- The shaft carries drive from a spur gear to the front and rear axles of a small car, at up to 1,700 rpm.
- Datum: its mid-length, y along the axis, in mm.
- Bearings: 5 bore, from 106 to 110 at both ends. Allow some end float.
- Bevel pinions: from 110 to 116.9 at both ends, bore 5.03 with a flat 1.915 from the axis.
- Spur: bore 6, hub from y 68.5 to 75.2, with a 2 mm spring pin across it at y 71.85.
- Room: a motor's side lies 6 from the axis between y 11 and 63. Rotating differentials begin at 118 from the datum.
- Torque: 0.45 N m with the motor stalled; one end may take it all.
- 80 a year.

The spur's bore sets 6 mm, so bright 6 mm aluminium bar serves as it comes. It also leaves 3 mm to the motor. Only the ends are turned, to 5 mm journals.

The shoulders stand at 105.8, which gives 0.2 mm of float at each bearing. The tips end at 117.5, 0.5 short of the differentials and just past the pinions, which so bear over their full length.

A flat 1.9 from the axis runs from 109.8 to each tip. It is 3.2 mm wide, and pressure builds up over one half: 3 x 450/(1.62² x 6.9) = 75 MPa at stall, well within 6061-T6. Torsion in the 5 mm ends is 16 x 450/(π x 5³) = 18 MPa, somewhat more where the flat is cut.

Both flats are on the same side. The spur's pin goes through a reamed 2 mm cross hole.

The part in FreeCAD (millimetres):

```python
"""Centre shaft, drawn along z, which is the brief's y; the origin is at its mid-length."""

import FreeCAD as App
import Part
from FreeCAD import Vector

WHEELBASE = 260
AXLE_Y = WHEELBASE / 2
END_PLAY = 0.2
SMALL_BEARING = (5, 10, 4)
NOSE_SEAT = 20
SPUR_Y = 68.5
SPUR_HUB = (12, 6.7)
SPUR_PIN = (2, 12)
SHAFT_D, SHAFT_END, SHAFT_FLAT = 6, 12.5, 1.9
Z = Vector(0, 0, 1)
SIDES = (-1, 1)


def rod(d, start, end):
    """A cylinder between two points."""
    start, end = Vector(*start), Vector(*end)
    return Part.makeCylinder(d / 2, (end - start).Length, start, end - start)


def block(xs, ys, zs):
    """A box between limits."""
    corner = Vector(min(xs), min(ys), min(zs))
    return Part.makeBox(abs(xs[1] - xs[0]), abs(ys[1] - ys[0]), abs(zs[1] - zs[0]), corner)


def turned(profile):
    """Revolves a half section, drawn as (radius, z), about z."""
    points = [Vector(r, 0, z) for r, z in profile]
    face = Part.Face(Part.makePolygon([*points, points[0]]))
    return face.revolve(Vector(0, 0, 0), Z, 360)


def solid_of(contour):
    """Revolves an outer contour that runs from one end face to the other."""
    return turned([(0, contour[0][1]), *contour, (0, contour[-1][1])])


JOURNAL = SMALL_BEARING[0] / 2
SHAFT_TIP, SHAFT_SHOULDER = AXLE_Y - SHAFT_END, AXLE_Y - NOSE_SEAT - SMALL_BEARING[2] - END_PLAY
SHAFT_HALF = [(SHAFT_D / 2, SHAFT_SHOULDER), (JOURNAL, SHAFT_SHOULDER), (JOURNAL, SHAFT_TIP - 0.4), (JOURNAL - 0.4, SHAFT_TIP)]
SHAFT_FLAT_FROM, SPUR_PIN_Y = AXLE_Y - NOSE_SEAT - END_PLAY, SPUR_Y + SPUR_HUB[1] / 2

shaft = solid_of([*[(r, -z) for r, z in SHAFT_HALF[::-1]], *SHAFT_HALF])
for end in SIDES:
    shaft = shaft.cut(block((-3, 3), (-3, -SHAFT_FLAT), (end * SHAFT_FLAT_FROM, end * SHAFT_TIP)))
shaft = shaft.cut(rod(SPUR_PIN[0], (-5, 0, SPUR_PIN_Y), (5, 0, SPUR_PIN_Y)))

result = shaft.removeSplitter()
Part.show(result)
```
